Air leaves a robot vacuum's removable dust bin through its rear wall and enters the fan duct through the wall of the bin's well. Seal that passage.

Both walls lean 8° from upright and stand 2 mm apart when the bin is seated. Datum: centre of the bin's outlet, measured along the wall. The outlet is 66 mm wide and 29.3 mm high. The opening in the well's wall is 58 mm wide and runs from 1.5 to 14.6 mm above the datum. The surfaces round both openings are flat.

The bin drops in vertically and is lifted out every few days, so the seal must stay on the well and survive the rubbing. Only the bin's weight and a light lid hold it down. The fan draws 700 Pa. One per robot, 100,000 a year.

With only a light lid to hold the bin down, the seal has to yield easily. I use a flat frame of soft foam, 3 mm thick, glued to the well. The seated bin squeezes it to 2 mm.

The leaning walls protect it. The gap closes by only 0.14 mm for each millimetre that the bin drops, so the bin touches the foam for the last 7 mm of its way and doesn't scrape it all the way down.

The opening is 68 x 31 mm. It clears the bin's outlet by 1 mm at the sides and at least 0.5 mm above and below, and it also frames the duct's opening, whose top edge comes closest, with 0.9 mm to spare. No foam hangs in the air stream. Outside it measures 76 x 38 mm, which leaves bands of 4 and 3.5 mm to seal and to glue.

Corners are rounded, 3 mm outside and 2 mm inside. A steel-rule die cuts the frame in one piece from sheet.

The model, in FreeCAD:

```python
"""Bin gasket."""

import FreeCAD as App
import Part
from FreeCAD import Vector

FILTER_W = 72
FILTER_H = 35


def centred(length, width, r, height):
    """A block centred on the Z axis, its upright edges rounded to r."""
    block = Part.makeBox(length, width, height, Vector(-length / 2, -width / 2, 0))
    upright = [e for e in block.Edges if e.BoundBox.ZLength > height / 2]
    return block.makeFillet(r, upright)


GASKET_T = 3
outer = (FILTER_W + 4, FILTER_H + 3)
inner = (FILTER_W - 4, FILTER_H - 4)
thickness = GASKET_T

foam = centred(*outer, 3, thickness).cut(centred(*inner, 2, thickness))

result = foam
Part.show(result)
```
